- Turns an exoskeleton leg about its upright hip shaft, and carries the pin that limits the turn. Four needed a year.
- z = 0 is the upper face of the ball bearing under it; only the bearing's inner ring may be touched.
- Shaft: 17 mm, with a 5 mm key, 10 mm long.
- Mate: a pinion of module 1, 25 teeth, 20°, at 37.5 mm centres, from z = 1.5 to 10.5.
- A fixed cover reaches up to z = 1. A shim and sleeve press down at z = 11.5.
- Chamber: 53 mm bore, ceiling at z = 17.
- The stop pin, 6 × 20 mm, stands opposite the key at 17 mm radius and runs in a curved slot in the ceiling, up to z = 22.
- Torque: 5.7 N m rated, 9 N m peak. Greased, indoors.

The centre distance fixes 50 teeth, and with them a 52 mm tip diameter that just turns in the 53 mm chamber. At peak the tooth force is 9 / 0.025 = 360 N, which plain C45 carries, so I turn the blank and hob it without hardening.

The rim is 10 mm wide, 1 mm more than the pinion, so the pinion's full width stays in mesh. The teeth are thinned by 0.08 mm for backlash.

A hub of 20 × 1.5 mm stands on the bearing's inner ring and keeps the rim 0.5 mm above the cover. The keyway is deeper than the hub's wall and cuts right through it. That does no harm, since the hub only passes axial load.

The stop pin is pressed into a reamed hole through the full 10 mm. It sees 9 / 0.017 = 530 N at the motor's peak, and 3.7 mm of steel remains between hole and tooth roots.

The part in CadQuery (millimetres):

```python
"""Spur wheel. Its hub stands on the lower bearing; it carries the dowel that ends the rotation.
Here z = 0 is the rim's underside, 1.5 mm above the bearing's upper face, from which the brief measures."""

from math import acos, cos, degrees, radians, sin, tan
import cadquery as cq

LEAD_IN = 0.5
PRESS = 0.02
KEYS, KEYWAY_R = {12: (4, 2.5, 1.8), 17: (5, 3, 2.3)}, 0.5
SPUR_MODULE, SPUR_TEETH, SPUR_BACKLASH = 1, (25, 50), 0.08
WHEEL_T = 10
WHEEL_HUB_D = 20
WHEEL_HUB_L = 1.5
ROTATION_STOP_R = 17
ROTATION_DOWEL = 6
SHAFT_D = 17


def polar(r, angle):
    """The point at that angle from +y, toward +x."""
    return r * sin(radians(angle)), r * cos(radians(angle))


def keyway(d, z0, z1):
    """A hub's keyway toward +y."""
    width, _, deep = KEYS[d]
    return (
        cq.Workplane("XY", origin=(0, 0, z0))
        .box(width, d / 2 + deep, z1 - z0, centered=(True, False, False))
        .edges("|Z and >Y")
        .fillet(KEYWAY_R)
    )


def involute(pitch_r, r, thickness):
    """Half the angle that a 20 degree tooth of that thickness covers at radius r."""
    inv = lambda a: tan(a) - a
    return thickness / 2 / pitch_r + inv(radians(20)) - inv(acos(min(1, pitch_r * cos(radians(20)) / r)))


def spur_outline(teeth):
    """The closed outline, with its first tooth on +y."""
    pitch_r, step = SPUR_MODULE * teeth / 2, 360 / teeth
    root, tip = pitch_r - 1.25 * SPUR_MODULE, pitch_r + SPUR_MODULE
    thickness = radians(90) * SPUR_MODULE - SPUR_BACKLASH
    middle = (root + tip) / 2
    a_root, a_middle, a_tip = [degrees(involute(pitch_r, r, thickness)) for r in (root, middle, tip)]

    outline = cq.Workplane("XY").moveTo(*polar(root, -a_root))
    for i in range(teeth):
        a = i * step
        outline = (
            outline.threePointArc(polar(middle, a - a_middle), polar(tip, a - a_tip))
            .lineTo(*polar(tip, a + a_tip))
            .threePointArc(polar(middle, a + a_middle), polar(root, a + a_root))
            .threePointArc(polar(root, a + step / 2), polar(root, a + step - a_root))
        )
    return outline.close()


wheel = (
    spur_outline(SPUR_TEETH[1])
    .extrude(WHEEL_T)
    .faces("<Z")
    .workplane(origin=(0, 0, 0))
    .circle(WHEEL_HUB_D / 2)
    .extrude(WHEEL_HUB_L)
)

# the shaft's bore with its lead-in, and the dowel's hole
wheel = (
    wheel.faces(">Z")
    .workplane(origin=(0, 0, WHEEL_T))
    .cskHole(SHAFT_D, SHAFT_D + 2 * LEAD_IN, 90)
    .pushPoints([(0, -ROTATION_STOP_R)])
    .hole(ROTATION_DOWEL - PRESS)
)

result = wheel.cut(keyway(SHAFT_D, -WHEEL_HUB_L, WHEEL_T))
```
